Between a humanoid's shoulder drive, inside the chest, and the arm's bracket outside it, a spacer has to carry the whole arm. The drive's output face has a pilot 22 across and 2 high, six M4 threads on a 30 circle, a 4 mm dowel on the same circle and a cable tube of 10 mm bore. The bracket's face is parallel, 28.5 mm further out, with a bore 22 across and 2.5 deep; the screws pass through it from outside, and it has its own 4 mm dowel in line with the first. The chest cover closes round the spacer in two halves and has a round hole of about 94 mm here, in a sloping wall 22 to 34 mm out from the output face, and nobody should see inside through it. Torque and bending both reach 50 N m. Plan for 300 a year.

Everything is round about one axis, so it is a lathe part in 6061. The barrel is 28.5 mm long and 44 across, but tapers from 56 to 48 in the last 4 mm before the bracket, with a recess for the drive's pilot at one end and a spigot of its own for the bracket at the other. An 11 mm bore continues the cable tube.

Six long M4 screws clamp bracket, hub and drive together. In bending, the most loaded one takes 4 × 50 / (6 × 0.03) = 1.1 kN. The torque asks 50 / 0.015 = 3.3 kN round the bolt circle, more than I would leave to friction, so a dowel hole runs right through for both pins.

A rim 90 mm across and 10 thick fills most of the hole in the cover; its radius is 2 mm smaller, so that it can't rub. It turns with the arm and hides the drive. Alone it would leave a ring 2 mm wide open to the inside, so the 4.5 mm of its thickness nearest the drive are 104 mm across: that step reaches up to 5 mm behind the hole's edge and stays 2 mm clear of the wall.

The wall slopes, though, and where it stands furthest out there are about 12 mm between it and the step, enough for a slanting look inside. So I ask the cover's designer for a collar behind the hole's edge, 94 mm across inside, that ends level all round, 21 mm out from the output face and 2 mm from the step.

The model, in build123d:

```python
"""Shoulder hub. Its axis is z, with the arm toward +z; the drive's output face lies at z = OUT, 8.5."""

import math
from collections import namedtuple
from build123d import *

def polar(r, angle):
    return r * math.cos(math.radians(angle)), r * math.sin(math.radians(angle))


def pattern(circle, count, start=0):
    return [polar(circle / 2, start + 360 * k / count) for k in range(count)]


def point(axis, spot, level):
    """Sketches across x are drawn in (y, z), across y in (x, z) and across z in (x, y)."""
    return Vector(*{"x": (level, *spot), "y": (spot[0], level, spot[1]), "z": (*spot, level)}[axis])


def rounds(axis, spots, d, start, end):
    return [Solid.make_cylinder(d / 2, abs(end - start), Plane(point(axis, spot, start), z_dir=point(axis, (0, 0), end - start))) for spot in spots]


def holes(axis, spots, d, start, end):
    add(rounds(axis, spots, d, start, end), mode=Mode.SUBTRACT)


CLEAR = {2: 2.4, 2.5: 2.9, 3: 3.4, 4: 4.5, 5: 5.5, 6: 6.6, 8: 9}            # clearance holes
LEAD_IN = 0.4
FIT = 0.05
TIGHT = 0.02                    # the dowels' hole is reamed this much over; the pins are held in drive and bracket


def turned(profile):
    """Revolves (diameter, z) or (diameter, z, chamfer) corners about z."""
    points, half = [Vector(c[0] / 2, c[1]) for c in profile], []
    for k, (corner, p) in enumerate(zip(profile, points)):
        half += [p + (q - p).normalized() * corner[2] for q in (points[k - 1], points[(k + 1) % len(points)])] if len(corner) > 2 else [p]
    revolve(Face(Wire.make_polygon([(p.X, 0, p.Y) for p in half])), Axis.Z)


Unit = namedtuple("Unit", "d rear bore nose bearing mount output pilot air_gap hub board gear stator brake")
SMALL = Unit(80, 80, 60, 60, (40, 51, 5), (70, 4, 4), (30, 4, 6), 22, 38, 28, 50, 12, 16, 0)
OUT = 8.5


def output_spots(u):
    return pattern(u.output[0], u.output[2], 180 / u.output[2])


def key_spot(u, angle=180):
    """Where the dowels stand, on the screws' circle; they are as thick as the screws."""
    return polar(u.output[0] / 2, angle)


SIDE_X = 98
HUB_X0 = SIDE_X + OUT
HUB_X1 = 135

end = OUT + HUB_X1 - HUB_X0
with BuildPart() as part:
    turned([(11, OUT + 2.5), (SMALL.pilot, OUT + 2.5), (SMALL.pilot, OUT, LEAD_IN), (44, OUT, LEAD_IN), (44, end - 14),
            (104, end - 14, 0.8), (104, end - 9.5, 0.8), (90, end - 9.5), (90, end - 4, 2), (56, end - 4), (48, end),       # the wide step lies behind the cover's wall
            (SMALL.pilot - FIT, end), (SMALL.pilot - FIT, end + 2, LEAD_IN), (11, end + 2)])
    holes("z", output_spots(SMALL), CLEAR[4], OUT, end)
    holes("z", [key_spot(SMALL)], 4 + TIGHT, OUT, end)

result = part.part
```
